- Upright bar that keeps leaning people and bed rails off the glass UV tubes of a disinfection robot.
- Stands between a foot plate and a cap that are 1,140 mm apart. M5 × 12 screws come through each, with at most 3.4 mm of sheet under the head.
- Tubes: up to 28 mm across, 106 mm apart in a row. The bars stand 74 mm to either side of the row, one opposite each tube.
- A tube is taken out sideways between two neighbouring bars.
- 40 N against the middle of a bar must not bring it to the glass.
- It should shade as little light as possible. It is lit by UV-C and wiped with disinfectant.
- 960 a year.

The bar should be as thin as the 40 N push allows. Between bar and glass there are 55 mm. With its ends taken as free to tilt, a 9.525 mm aluminium bar bends by 40 × 1,140³ / (48 × 69,000 × 404) = 44 mm, at 134 MPa, and springs back. On the same reckoning an 8 mm bar would bend 89 mm, enough to hit the tube.

Neighbouring bars leave 96 mm between them, plenty for a 28 mm tube.

Round 6061 bar comes in this size, so the part is only sawn to 1,140 mm, tapped and anodised. Metal also stands UV-C, which makes many plastics brittle.

Each end has an M5 thread 14 mm deep. The screws enter at least 8.6 mm and never bottom, so they pull the ends tight against foot and cap.

The model, in OpenSCAD:

```openscad
// Guard rod.

$fn = 96;

PITCH = 0.8;  // M5
COLUMN_L = 1140;
GUARD_TAP = 14;
GUARD_D = 9.525;
eps = 0.01;

// A hole from z = 0 down.
module hole(d, depth) {
    translate([0, 0, -depth])
        cylinder(d = d, h = depth + eps);
}

// A blind thread, and the drilled hole that runs three pitches past it.
module tapped(size, depth) {
    hole(size, depth);
    hole(size - PITCH, depth + 3 * PITCH);
}

difference() {
    cylinder(d = GUARD_D, h = COLUMN_L);
    translate([0, 0, COLUMN_L])
        tapped(5, GUARD_TAP);
    rotate([180, 0, 0])
        tapped(5, GUARD_TAP);
}
```
